- Top of a drone's battery, and the highest surface of the aircraft; 400 a year.
- Datum: the tray's flange, z = 0, a square of 119.4 mm with its corners cut off 78.7 mm from the middle. A 1.5 mm foam gasket on it is to be squeezed to 1 mm.
- The tray has eight bosses for M2 screws with an O-ring under the head, two on each side, 53 mm out and ±40.3 across, with tops at z = 9.8.
- The cells, 94 × 97 mm, reach z = 8.6 and may swell by 3.4 mm.
- A satellite receiver of 31 × 26 × 5 mm, a board with a patch antenna of 25 × 25 × 2 mm on top, sits in the middle, clear of swollen cells, with a free view of the sky by radio.
- Two catches turn in over opposite sides, reach to 55.8 mm from the centre at z = 3.8, and press down with 21 N each.
- Rain, sun, knocks, -30 to +50 °C.

Metal would blind the receiver, so the lid is polycarbonate, UV-stabilised against the sun, which radio passes and which takes knocks in the cold. It is moulded with 1.8 mm walls and 2° of draft on its sides.

The crown stands at z = 20.9 on a dome of 330 mm radius. Under it the receiver is bonded to four lands at z = 17.8, between two ribs. Its underside is then 4.2 mm over the cells, more than their swelling. The cells' corners set the crown's height: 67 mm from the middle the dome's inside has fallen by 6.9 mm, to z = 12.2, and clears cells swollen to z = 12 by 0.2 mm. With crown and scoops 0.5 mm lower, such cells would press on it by 0.3 mm. Two foam cushions, 8 mm thick, hold the cells down from under the scoops. At this height they would be squeezed by only 0.3 mm, so the battery's designer is asked to make them 8.5 mm thick. The two ribs stand 25.5 mm apart and reach 1.5 mm below the lands, so the antenna, 25 mm wide, goes in between them; 1 mm closer together, they would keep it out.

The rim stops at z = 1, which sets the gasket's squeeze; the screws pull the lid onto the tray's bosses, not onto the foam. Their heads sit in wells, on 2 mm of plastic, and the O-rings keep the rain that gathers there out of the battery.

Two ledges at z = 3.8 take the catches. Their outer edges slope down by about 0.7 mm, so a turning catch rides up and presses the battery home.

The part in build123d (millimetres):

```python
"""Battery lid. The tray's flange, the brief's z = 0, is at z = 36.6 here."""

import math
from functools import cache
from build123d import *

ADD, CUT, KEEP = Mode.ADD, Mode.SUBTRACT, Mode.INTERSECT
SIDES = (1, -1)
FLAT_WAYS = (0, 90, 180, 270)
CLEAR = {2: 2.4, 2.2: 2.6, 2.5: 2.9, 3: 3.4}
LABEL_SEAT = 0.3
LID_HALF, LID_CORNER, LID_Z, LID_TOP, LID_DOME, LID_WALL = 60, 79, 37.6, 57.5, 330, 1.8  # the dome clears the corners of swollen cells by 0.2
SCOOP_X, SCOOP_Z, SCOOP_SLOPE, SCOOP_FLANK, SCOOP_PLAN = 25, 55.7, 10.5, 30, ((0, 15, 12), (45, 45, 0))  # the plan, from the nose outward: x, half width, blend
LID_BLEND, LID_RING_R = 1.2, 18
LID_SCREW = (53, 40.3)
LID_SEAT = 48.4
LID_BOSS = 46.4
LEDGE_X, LEDGE_HALF, LEDGE_Z = 54.6, 12.5, 40.4
RECEIVER, RECEIVER_SEAT = (31, 26, 5), 54.4  # the satellite receiver hangs in the lid's crown, 4 over the cells


def tan(degrees):
    return math.tan(math.radians(degrees))


def polar(r, degrees):
    return r * math.cos(math.radians(degrees)), r * math.sin(math.radians(degrees))


def turned_by(point, degrees):
    return polar(math.hypot(*point), math.degrees(math.atan2(point[1], point[0])) + degrees)


def anticlockwise(corners):
    corners = [(*c, 0)[:3] for c in corners]
    return corners if sum(a[0] * b[1] - b[0] * a[1] for a, b in zip(corners, corners[1:] + corners[:1])) > 0 else corners[::-1]


def bends(corners):
    """Each corner with its blend radius, the ways in and out, and the angle turned there."""
    corners = anticlockwise(corners)
    for before, (x, y, r), after in zip(corners[-1:] + corners, corners, corners[1:] + corners[:1]):
        here = Vector(x, y)
        into, out = (here - Vector(*before[:2])).normalized(), (Vector(*after[:2]) - here).normalized()
        yield here, r, into, out, math.atan2(into.cross(out).Z, into.dot(out))


def outline(corners):
    """A face from corners (x, y) or (x, y, blend radius)."""
    blends = []
    for here, r, into, out, turn in bends(corners):
        reach = r * abs(math.tan(turn / 2))
        middle = here + (out - into).normalized() * r * (1 / math.cos(turn / 2) - 1) if r else here
        blends.append((here - into * reach, middle, here + out * reach))
    edges = []
    for (start, middle, end), following in zip(blends, blends[1:] + blends[:1]):
        if (end - start).length > 1e-6:
            edges.append(Edge.make_three_point_arc(start, middle, end))
        edges.append(Edge.make_line(end, following[0]))
    return Face(Wire(edges))


def inset(corners, by):
    """The outline with every side moved inward."""
    moved = []
    for here, r, into, out, turn in bends(corners):
        p = here + Vector(-into.Y - out.Y, into.X + out.X) * (by / (1 + math.cos(turn)))
        moved.append((p.X, p.Y, r and max(r - by * math.copysign(1, turn), 0.2)))
    return moved


def octagon(half, corner, blend=3):
    """A square with its corners cut off at that distance from the middle."""
    near = corner * math.sqrt(2) - half
    return [(*turned_by((half, near * s), way), blend) for way in FLAT_WAYS for s in (-1, 1)]


def creases(part, hollow=True, where=lambda middle: True, least=45):
    """The sharp edges that are to be blended: a piece's inside corners or, if not hollow, the outer edges of a room."""
    sides = {}
    for face in part.faces():
        for edge in face.edges():
            if where(edge @ 0.5):
                sides.setdefault(edge, []).append((face.normal_at(edge @ 0.5), edge % 0.5))
    return [edge for edge, ((a, along), *other) in sides.items() for b, _ in other if a.get_angle(b) > least and (a.cross(b).dot(along) < 0) == hollow]


def Slab(corners, a, b, draft=0, on=Plane.XY, mode=ADD):
    """An outline drawn out from level a to level b of a plane, narrowing by its draft."""
    first = outline(corners).moved(Pos(0, 0, a))
    if draft:
        last = outline(inset(corners, abs(b - a) * tan(draft))).moved(Pos(0, 0, b))
        solid = Solid.make_loft([first.outer_wire(), last.outer_wire()], ruled=True)
    else:
        solid = Solid.extrude(first, (0, 0, b - a))
    add(solid.moved(on.location), mode=mode)


def Pad(x0, x1, y0, y1, a, b, draft=0, r=0, on=Plane.XY, mode=ADD):
    """A block between two x, two y and two levels, with draft and round corners."""
    Slab([(x0, y0, r), (x1, y0, r), (x1, y1, r), (x0, y1, r)], a, b, draft, on, mode)


def Peg(d, a, b, draft=0, at=(0, 0), on=Plane.XY, mode=ADD):
    """A boss or hole of diameter d at level a, narrowing by its draft toward level b."""
    foot, h = Plane((*at, a), z_dir=(0, 0, b - a)), abs(b - a)
    solid = Solid.make_cone(d / 2, d / 2 - h * tan(draft), h, foot) if draft else Solid.make_cylinder(d / 2, h, foot)
    add(solid.moved(on.location), mode=mode)


def Turned(profile, on=Plane.XY, mode=ADD):
    """A profile of (radius, level) or (radius, level, blend) turned about a plane's normal."""
    add(Solid.revolve(outline(profile).moved(Plane.XZ.location), 360, Axis.Z).moved(on.location), mode=mode)


SIDE_VIEW = Plane.XZ
LID_SCREWS = [turned_by((LID_SCREW[0], s * LID_SCREW[1]), way) for way in FLAT_WAYS for s in SIDES]
SCOOP = [*SCOOP_PLAN, *((x, -y, r) for x, y, r in SCOOP_PLAN[::-1])]
SCOOP_FLOOR = Plane(Pos(SCOOP_X, 0, SCOOP_Z) * Rot(0, SCOOP_SLOPE, 0))


@cache
def lid_body(wall=0):
    crown = LID_TOP - wall
    with BuildPart() as body:
        Slab(inset(octagon(LID_HALF, LID_CORNER, 4), wall), LID_Z, LID_TOP + 1, 2)
        with BuildSketch(SIDE_VIEW) as dome:
            with BuildLine():
                rim = RadiusArc((0, crown), (90, crown - LID_DOME + math.sqrt(LID_DOME**2 - 90**2)), LID_DOME)
                Polyline(rim @ 1, (90, 20), (0, 20), rim @ 0)
            make_face()
        revolve(axis=Axis.Z, mode=KEEP)
        with PolarLocations(0, 4):  # four scoops between the ridges
            Slab(inset(SCOOP, -wall * tan(SCOOP_FLANK / 2)), -wall, 3 - wall, SCOOP_FLANK - 90, on=SCOOP_FLOOR, mode=CUT)
        if not wall:
            skirt = [face for face in body.faces() if abs(face.normal_at().Z) < 0.1]
            fillet([edge for face in skirt for edge in face.edges() if edge.bounding_box().min.Z > LID_Z + 5], LID_BLEND)
        with PolarLocations(0, 2):  # ledges for the catches
            Pad(LEDGE_X - wall - 0.5, 70, -LEDGE_HALF - wall - 0.5, LEDGE_HALF + wall + 0.5, LID_TOP + 1, LEDGE_Z - wall, 1.5, r=2 + wall, mode=CUT)
    return body.part


@cache
def make_battery_lid():
    with BuildPart() as room:
        add(lid_body(LID_WALL))
        fillet(creases(room.part, False, lambda p: p.Z > LEDGE_Z), LID_WALL / 2)
        with Locations(*LID_SCREWS):
            Peg(7.4, LID_TOP, LID_BOSS, 1, mode=CUT)
        x, y = RECEIVER[0] / 2, RECEIVER[1] / 2
        for s in SIDES:  # the receiver is bonded on four lands, between two ribs
            Pad(-x, x - 5, s * (y - 0.3), s * (y + 0.9), LID_TOP, RECEIVER_SEAT - 1.5, 1, mode=CUT)  # the antenna, 25 wide, goes in between
            for land in (2, 7):
                Pad(-x, x - 5, s * land, s * (land + 2), LID_TOP, RECEIVER_SEAT, 1, mode=CUT)
    with BuildPart() as lid:
        add(lid_body())
        add(room.part, mode=CUT)
        with PolarLocations(0, 2):  # ramps: the catches' lobes ride up them and press the battery home
            Slab([(LID_HALF - 2, LEDGE_Z + 0.1), (LID_HALF + 0.5, LEDGE_Z - 0.9), (LID_HALF + 0.5, LEDGE_Z + 0.1)], -LEDGE_HALF, LEDGE_HALF, on=SIDE_VIEW, mode=CUT)
        level = LID_TOP - LID_RING_R**2 / (2 * LID_DOME)
        Turned([(LID_RING_R - 1.4, level + 0.5), (LID_RING_R, level - LABEL_SEAT - 0.1, 0.8), (LID_RING_R + 1.4, level + 0.5)], mode=CUT)  # ring round the crown
        with BuildPart(mode=CUT):  # seat of the label, in the scoop toward -y
            with Locations(Rot(0, 0, -90)):
                Slab(inset(SCOOP, 2), -LABEL_SEAT, 0.2, -20, on=SCOOP_FLOOR)
            Pad(-60, 60, 3 - LID_HALF, 0, LID_Z, LID_TOP, -3, mode=KEEP)
        with Locations(*LID_SCREWS):
            Peg(4.8, LID_TOP, LID_SEAT, 1, mode=CUT)
            Peg(CLEAR[2], LID_BOSS - 1, LID_TOP, mode=CUT)
    return lid.part


result = make_battery_lid()
```
